A door 216 mm high has to be fixed to its upright shaft, and no finger may get between its hinge edge and the frame behind.

Measured from the shaft's axis and the door's lower edge:
- The shaft is 10 mm thick, with 4 mm cross holes at heights 30 and 186, and is pushed in endwise. It is held against turning only above the door.
- The door's inner plate is 3 mm thick. Its front face lies 16.2 mm behind the axis, it ends 6.3 mm from the axis toward the leaf, and it has 4.5 mm holes 16 mm toward the leaf, at heights 30, 82, 134 and 186.
- The door frame lies 22 mm behind the axis. The leaf's own side edge, 19 mm beside the axis, ends 8 mm behind it.
- The door swings 100 degrees. Between that edge and the plate, the gap to the frame behind may not exceed 4 mm.
- A push of 100 N on the open door, 291 mm out, must pass into the shaft.
- Stay within the door's height. Yearly number: 2,000.

Only a surface that is round about the shaft keeps its gap while it turns. The section therefore has a heel of 19.2 mm radius, which leaves 2.8 mm to the frame and reaches round to the leaf's edge. That radius is also the plate's rear face, so the two lie flush.

The same section carries a flange 6 mm thick with four M4 threads for the plate, and a knuckle round the shaft. Since all this is constant along the door, I extrude it in 6063-T6, saw it to 209 mm and anodise it.

The bore is 10.4 mm, with a lead-in at each end, so the shaft slides through easily. Two 4 mm spring pins carry the push of 29 N m. The shaft twists between them, so the upper pin takes most of it, and I reckon with all. It bears on 2.8 mm of knuckle wall at both ends: 29,100 / (2 x 6.6) = 2,200 N on 11.2 mm², or 197 MPa. 6063-T6 yields at 170 MPa in tension and at about 1.6 times that, 270 MPa, under a pin, so the wall holds.

The pins go in through 5 mm holes in the heel. A 4 mm spring pin measures up to 4.6 mm before it is driven in, 0.1 mm too much for the usual 4.5 mm clearance hole.

The model, in FreeCAD:

```python
"""Upper hinge profile.

x = y = 0 is the shaft's axis, with +x to the rear and -y toward the leaf. The door's lower edge is at z = 684.
"""

import math
import FreeCAD as App
import Part
from FreeCAD import Vector

X = Vector(1, 0, 0)
Z = Vector(0, 0, 1)
DOORS = {"lower": (392, 660), "upper": (684, 900)}
HINGE_X = -176
HINGE_Y = 136
INNER_X = -159.8
INNER_T = 3
HEEL_X = -168
ARM_INSET, ARM_END_GAP, ARM_BORE, ARM_WEB, ARM_FLANGE, ARM_FLANGE_T, ARM_SHOULDER = 30, 3.5, 10.4, 5, 26, 6, 6  # the hinge profile
ARM_SCREW_Y, ARM_SCREWS = HINGE_Y - 16, 4
ARM_PIN_D, ARM_PIN_ROOM = 4, 5  # the spring pin measures up to 4.6 before it is driven in
ARM_EYE = 8


def rod(at, way, d, length):
    """A round bar from a point along a direction."""
    return Part.makeCylinder(d / 2, length, Vector(*at), way)


def arm_heights(which):
    z0, z1 = DOORS[which]
    return z0 + ARM_INSET, z1 - ARM_INSET


def arm_screws(which):
    z0, z1 = arm_heights(which)
    return [(ARM_SCREW_Y, z0 + k * (z1 - z0) / (ARM_SCREWS - 1)) for k in range(ARM_SCREWS)]


ARM_REACH = INNER_X - HINGE_X
HEEL_R, ARM_LEAD_IN = ARM_REACH + INNER_T, ARM_BORE + 2


def arm_section(z):
    """Knuckle, flange for the inner plate, and a heel that closes the door's edge.

    The heel is round about the shaft, so the gap to the jamb stays at 3 or less all through the swing and takes no finger.
    """
    back, web = ARM_REACH - ARM_FLANGE_T, ARM_WEB - ARM_EYE
    tip = HEEL_X - HINGE_X + 0.5
    outer, inner = math.acos(tip / HEEL_R), math.acos(tip / ARM_REACH)

    def polar(r, angle):
        return Vector(r * math.cos(angle), r * math.sin(angle), z)

    flange = [Vector(x, y, z) for x, y in (
        (0, -ARM_EYE), (back, -ARM_EYE), (back, -ARM_FLANGE), (ARM_REACH, -ARM_FLANGE), (ARM_REACH, -ARM_SHOULDER), (HEEL_R, -ARM_SHOULDER),
        (HEEL_R, 0))]
    heel_out, heel_in = polar(HEEL_R, outer), polar(ARM_REACH, inner)
    heel_root = Vector(ARM_REACH, 0, z)
    corner = Vector(ARM_REACH, web, z)
    eye = Vector(math.sqrt(ARM_EYE**2 - web**2), web, z)
    edges = [Part.LineSegment(a, b).toShape() for a, b in zip(flange, flange[1:])]
    edges += [
        Part.Arc(flange[-1], polar(HEEL_R, outer / 2), heel_out).toShape(),
        Part.LineSegment(heel_out, heel_in).toShape(),
        Part.Arc(heel_in, polar(ARM_REACH, inner / 2), heel_root).toShape(),
        Part.LineSegment(heel_root, corner).toShape(),
        Part.LineSegment(corner, eye).toShape(),
        Part.Arc(eye, Vector(-ARM_EYE, 0, z), flange[0]).toShape(),
    ]
    return Part.Face(Part.Wire(edges))


def arm_ends(which):
    z0, z1 = DOORS[which]
    return z0 + ARM_END_GAP, z1 - ARM_END_GAP


which = "upper"

z0, z1 = arm_ends(which)
p = arm_section(z0).extrude(Z * (z1 - z0))
corners = []
for e in p.Edges:
    c = e.CenterOfMass
    if abs(e.Length - (z1 - z0)) < 1e-4 and c.x > 1 and abs(c.y) > 1 and abs(c.y + ARM_SHOULDER) > 1:
        corners.append(e)
p = p.makeFillet(0.8, corners)

p = p.cut(rod((0, 0, z0), Z, ARM_BORE, z1 - z0))
for z, way in ((z0, Z), (z1, -Z)):
    p = p.cut(Part.makeCone(ARM_LEAD_IN / 2, ARM_LEAD_IN / 2 - 2, 2, Vector(0, 0, z), way))
for z in arm_heights(which):
    p = p.cut(rod((-ARM_EYE - 1, 0, z), X, ARM_PIN_D, 2 * ARM_EYE + 2))  # for an ISO 8752 spring pin
    p = p.cut(rod((HEEL_R + 1, 0, z), -X, ARM_PIN_ROOM, INNER_T + 2))  # the pin passes the heel here
for y, z in arm_screws(which):
    p = p.cut(rod((ARM_REACH, y - HINGE_Y, z), -X, 4, ARM_FLANGE_T))  # M4

result = p
Part.show(result)
```
